The electronics of a wading robot sit in a stainless tub, which needs a firm edge for its removable lid.

- The tub's room is 410 mm long and 287 mm deep outside, with 3 mm walls that end level at the top.
- The lid is 3 mm sheet on a 2 mm rubber gasket, held by M5 screws. It is opened for service and must seal again each time.
- No screw may open a leak path into the room.
- A circuit board of 190 × 100 mm and a receiver of 100 × 176 mm over its foot plate must pass through the opening.
- A hood slips over the tub, with 288 mm of inner depth.
- Splashing, and short immersion if the robot sinks in; 40 a year.

Sheet 3 mm thick is too thin to seal on or to hold threads, so a flat frame is welded to the tub's upper edge. It is laser-cut from 12 mm 304, then drilled and tapped.

The thickness allows blind holes: M5 threads 7 mm deep, with the drill going to 9.4 mm, leave 2.6 mm of metal below. Water that creeps along a screw stops there.

The frame is 20 mm wide, with the screws in the middle, so the gasket has a land on both sides of each hole. Fourteen screws stand 88 to 98 mm apart, which limits how far the thin lid can bow between them. Outside it measures 410 × 285.4 mm, 1 mm inside the tub's long walls for the weld and clear of the hood. The opening is 370 × 245.4 mm.

The part in CadQuery (millimetres):

```python
"""Tub rim."""

import cadquery as cq

PITCH = {3: 0.5, 4: 0.7, 5: 0.8, 6: 1, 8: 1.25, 10: 1.5, 12: 1.75, 16: 2, 20: 2.5, 24: 3}  # ISO 261 coarse
CASE_D = 292
CASE_T = 2
ROOM_L = 410
RIM_W = 20
RIM_T = 12
LID_THREAD = 7
TUB_D = CASE_D - 2 * CASE_T - 0.6
LID_D = TUB_D - 2
LID_SCREWS = [((ROOM_L - RIM_W) * i / 4, (LID_D - RIM_W) * j / 3) for i in range(-2, 3) for j in (-1.5, -0.5, 0.5, 1.5) if abs(i) == 2 or abs(j) > 1]


def tap_drill(size):
    return round(size - PITCH[size] + 0.001, 1)


def tapped(points, size, depth):
    """A blind tapped hole at each point in hand; the drill goes three pitches further."""
    return points.cboreHole(tap_drill(size), size, depth, depth + 3 * PITCH[size])


def rounded_plate(length, width, radius):
    return (
        cq.Workplane("XY")
        .rect(length, width)
        .extrude(RIM_T)
        .edges("|Z")
        .fillet(radius)
    )


def make_tub_rim():
    opening = rounded_plate(ROOM_L - 2 * RIM_W, LID_D - 2 * RIM_W, 8)
    rim = rounded_plate(ROOM_L, LID_D, 2).cut(opening)
    # its threads are blind
    screws = rim.faces(">Z").workplane(origin=(0, 0, RIM_T)).pushPoints(LID_SCREWS)
    return tapped(screws, 5, LID_THREAD)


result = make_tub_rim()
```
